The bending part of a robot's wrist, ±130°, carrying the tool's reducer. Datum: wrist centre; y is the bend axis, z points up the forearm.

- Bend reducer: 170 mm spigot, face at y −100, ten M8 on 200 mm, 36° to 124° either side of the top in 22° steps.
- Other side: 6912 bearing and 60 × 80 × 7 seal on a fixed 60 mm journal ending at y 80.
- Fixed head between: 152 mm disc, y −58 to −36; 104 mm barrel to y 55; neck upward, x ±47, y ±54.
- Tool reducer: face z −148, 106 mm spigot, M10 at (±54, ±71).
- Spur gears outside y 82, axes at z 0, −56 (16 mm pin) and −112. The last has a 56/60 mm sleeve, y 34 to 82, with a 64 mm rim over its outer 2 mm, and drives a bevel pair meeting at y 0.
- Gear cover: M6 at (x, z) 0, 52; ±55, 5; ±61, −52; ±56, −112.
- Homing gauge, which spans to the head and to the tool flange: 6 mm reamed holes, 8 mm deep, in the +x side at (y, z) −83, 0 and 0, −141.

Peak torques: bend 2,200 N·m, tool 1,280. IP67. 150 a year.

The housing has to hold the wrist head from both sides and carry the tool's reducer below it. That makes a fork: a ring at y −100 to −66, a cheek at y 57 to 82, and a bridge under the head.

The bridge starts 78 mm below the centre, and is hollowed to a radius of 86 mm round the head's disc, which it clears by 10 mm. It widens from its narrow top to 160 mm at the reducer's face. With that taper it passes the 94 mm neck at 130° of bend.

One ductile iron casting keeps the bearing, the ring and the gear axes in line. Cores form the fork and the hollow where the bevel gears meet. The cheek, ring and lower face are then milled and bored from three sides, and the two gauge holes are reamed from a fourth.

The ring's screws go in from inside the fork, onto small spot faces. The bearing seat is bored 0.03 mm under 85 mm, to hold the outer ring, which has a shoulder on one side only.

The model, in FreeCAD:

```python
"""Swing housing."""

import math
import FreeCAD as App
import Part
from FreeCAD import Vector

FRONT, LEFT, RIGHT, DOWN = (1, 0, 0), (0, 1, 0), (0, -1, 0), (0, 0, -1)


def polar(radius, angle):
    return radius * math.cos(math.radians(angle)), radius * math.sin(math.radians(angle))


def ring(y, circle, angles):
    """Points on a bolt circle."""
    return [(x, y, z) for x, z in (polar(circle / 2, a) for a in angles)]


def both_sides(half):
    """An outline that is symmetric about its first axis, from the half with positive second coordinates."""
    return half + [(u, -v, *r) for u, v, *r in reversed(half) if v]


def swapped(points):
    return [(v, u, *r) for u, v, *r in points]


def pitch_radius(teeth):
    module, count = teeth
    return module * count / 2


PITCH = {3: 0.5, 4: 0.7, 5: 0.8, 6: 1, 8: 1.25, 10: 1.5, 12: 1.75, 14: 1.5, 16: 2, 20: 1.5, 24: 3}
CLEARANCE = {3: 3.4, 4: 4.5, 5: 5.5, 6: 6.6, 8: 9, 10: 11, 12: 13.5, 16: 17.5}
LEAD_IN = 1
HOUSING_FIT = 0.03  # by so much the seat of an outer ring with only one shoulder is under size, N7
DRILL_POINT = 140
SPOT = 2
ZERO_GAUGE = (6, 8)
BEARINGS = {"6912": (60, 85, 13)}
SPUR_TEETH, WRIST_IDLER_TEETH = ((2, z) for z in (24, 32))  # module, count
QUADRANTS = [(1, 1), (-1, 1), (-1, -1), (1, -1)]
NECK_Y = 55
OUTPUT_Y = -58
CHEEK_Y, RING_Y, RING_D, RING_BORE, SWING_FACE, FLANGE_SPIGOT = (57, 82), (-100, -66), 225, 170, -148, 106
BEND_CIRCLE, BEND_SCREWS = 200, [90 + way * a for way in (1, -1) for a in (36, 58, 80, 102, 124)]
WRIST_IDLER_Z = -pitch_radius(SPUR_TEETH) - pitch_radius(WRIST_IDLER_TEETH)
LAY_Z = 2 * WRIST_IDLER_Z
BRIDGE = swapped(both_sides([(-78, 16, 20), (-133, 80, 4), (SWING_FACE, 80)]))
RING_WEB = swapped(both_sides([(-62, 93), (SWING_FACE + 12, 80, 20), (SWING_FACE, 80)]))
KITE = swapped(both_sides([(64, 32, 14), (10, 68, 30), (-60, 73, 60), (SWING_FACE, 65)]))
COVER_HOLES = [(0, CHEEK_Y[1], 52)] + [(j * x, CHEEK_Y[1], z) for x, z in ((55, 5), (61, -52), (56, LAY_Z)) for j in (1, -1)]
FLANGE_CASE_HOLES = [(i * 54, j * 71, SWING_FACE) for i, j in QUADRANTS]
CONES = 34
SLEEVE_PILOT, SLEEVE_TRACK, SLEEVE_RIM, CHEEK_SEAL = 56, 60, CHEEK_Y[1] - 2, CHEEK_Y[0] + 1.8  # the bend joint's lip seal and bearing sit on the sleeve's hardened track
CHEEK_BEARING = SLEEVE_RIM - 0.5 - BEARINGS["6912"][2]


def zero_hole(*at):
    return (FRONT, [at], *ZERO_GAUGE, "ream")


# side, at, d, depth
SWING_SEATS = [
    (LEFT, (0, CHEEK_Y[1], 0), 85 - HOUSING_FIT, CHEEK_Y[1] - CHEEK_BEARING),
    (LEFT, (0, CHEEK_BEARING, 0), 80, CHEEK_BEARING - CHEEK_SEAL),
    (LEFT, (0, CHEEK_Y[1], LAY_Z), SLEEVE_TRACK + 1, CHEEK_Y[1] - NECK_Y),
    (LEFT, (0, CHEEK_Y[1], LAY_Z), 65, 2.5),
    (LEFT, (0, NECK_Y, LAY_Z), SLEEVE_PILOT, 25),
    (RIGHT, (0, RING_Y[0], 0), RING_BORE, RING_Y[1] - RING_Y[0]),
    (DOWN, (0, 0, SWING_FACE), FLANGE_SPIGOT, 4.5),
]

# side, points, d, depth, kind: drill, spot (a flat seat for a screw's head), ream, tap
SWING_HOLES = [
    (LEFT, [(0, CHEEK_Y[1], WRIST_IDLER_Z)], 16, 20, "ream"),
    (LEFT, COVER_HOLES, 6, 13, "tap"),
    (RIGHT, ring(RING_Y[0], BEND_CIRCLE, BEND_SCREWS), CLEARANCE[8], RING_Y[1] - RING_Y[0], "drill"),
    (LEFT, ring(RING_Y[1], BEND_CIRCLE, BEND_SCREWS), 16, SPOT, "spot"),
    (DOWN, FLANGE_CASE_HOLES, 10, 16, "tap"),
    zero_hole(RING_D / 2, sum(RING_Y) / 2, 0),
    zero_hole(80, 0, SWING_FACE + 7),
]


def outline(points, y):
    """A face through (x, z) points; a third number rounds that corner."""
    corners = []
    for i, (u, v, *radius) in enumerate(points):
        p = Vector(u, y, v)
        if not radius:
            corners.append([p])
            continue
        r = radius[0]
        last, following = points[i - 1], points[(i + 1) % len(points)]
        before = (Vector(last[0], y, last[1]) - p).normalize()
        after = (Vector(following[0], y, following[1]) - p).normalize()
        half = before.getAngle(after) / 2
        inward = (before + after).normalize()
        reach = r / math.tan(half)
        corners.append([p + before * reach, p + inward * (r / math.sin(half) - r), p + after * reach])
    edges = []
    for i, corner in enumerate(corners):
        edges.append(Part.LineSegment(corners[i - 1][-1], corner[0]).toShape())
        if len(corner) == 3:
            edges.append(Part.Arc(*corner).toShape())
    return Part.Face(Part.Wire(edges))


def prism(points, start, end):
    """Extrudes an outline along y."""
    return outline(points, start).extrude(Vector(0, end - start, 0))


def boss(d, centre, start, end, edge=0):
    """A cylinder along y about an (x, z) centre; edge rounds the far end."""
    x, z = centre
    solid = Part.makeCylinder(d / 2, abs(end - start), Vector(x, start, z), Vector(0, math.copysign(1, end - start), 0))
    if edge:
        solid = solid.makeFillet(edge, [e for e in solid.Edges if abs(e.CenterOfMass.y - end) < 1e-4])
    return solid


def spun(points, side, at):
    """The solid of a (radius, z) outline about z, with z turned toward a side."""
    corners = [Vector(r, 0, z) for r, z in points]
    solid = Part.Face(Part.makePolygon(corners + corners[:1])).revolve(Vector(0, 0, 0), Vector(0, 0, 1), 360)
    place = App.Placement(Vector(*at), App.Rotation(Vector(0, 0, 1), Vector(*side)))
    return solid.transformed(place.toMatrix())


def hole_sizes(d, depth, kind):
    """The drill of a hole and the depth of its full diameter."""
    if kind == "tap":
        return round(d - PITCH[d] + 0.001, 1), depth + 2 * PITCH[d]
    if kind == "spot":
        return d, depth
    return (d - (0.2 if d <= 13 else 0.5), depth + 1) if kind == "ream" else (d, depth + 0.5)


def hole_section(d, depth, kind):
    drill, drilled = hole_sizes(d, depth, kind)
    point_rise = 0 if kind in ("ream", "spot") else drill / 2 / math.tan(math.radians(DRILL_POINT / 2))  # reamed holes are drilled flat
    thread = [] if drill == d else [(d / 2, -depth), (drill / 2, -depth)]
    return [(0, 0), (d / 2, 0), *thread, (drill / 2, -drilled), (0, -drilled - point_rise)]


def lead(depth):
    """The chamfer at a seat's mouth; a shallow relief has none."""
    return LEAD_IN if depth >= 4 * LEAD_IN else 0


def machine(part, seats, holes):
    """Bores the seats, each with its lead-in, and drills the holes."""
    for side, at, d, depth in seats:
        r, c = d / 2, lead(depth)
        mouth = [(r + c, 0), (r, -c)] if c else [(r, 0)]
        part = part.cut(spun([(0, 0), *mouth, (r, -depth), (0, -depth)], side, at))
    for side, points, d, depth, kind in holes:
        section = hole_section(d, depth, kind)
        for p in points:
            part = part.cut(spun(section, side, p))
    return part.removeSplitter()


def swing_casting():
    """A fork: the ring round the bend reducer, the bridge that carries the flange reducer, and the cheek of the spur train."""
    swing = prism(BRIDGE, RING_Y[1] - 1, CHEEK_Y[0] + 1)
    swing = swing.fuse(prism(RING_WEB, RING_Y[1], RING_Y[0] + 4))
    swing = swing.fuse(boss(RING_D, (0, 0), RING_Y[0], RING_Y[1], edge=3))
    swing = swing.fuse(prism(KITE, CHEEK_Y[1], CHEEK_Y[0])).removeSplitter()
    swing = swing.cut(boss(66, (0, 0), CHEEK_Y[0] - 1, CHEEK_Y[1]))
    swing = swing.cut(boss(RING_BORE + 2, (0, 0), RING_Y[1], OUTPUT_Y + 28))
    swing = swing.cut(boss(58, (0, LAY_Z), CONES - 1, -22, edge=8))
    swing = swing.cut(Part.makeCylinder(30, LAY_Z - 6 - SWING_FACE, Vector(0, 0, SWING_FACE)))
    return swing.removeSplitter()


casting = swing_casting()

result = machine(casting, SWING_SEATS, SWING_HOLES)
Part.show(result)
```
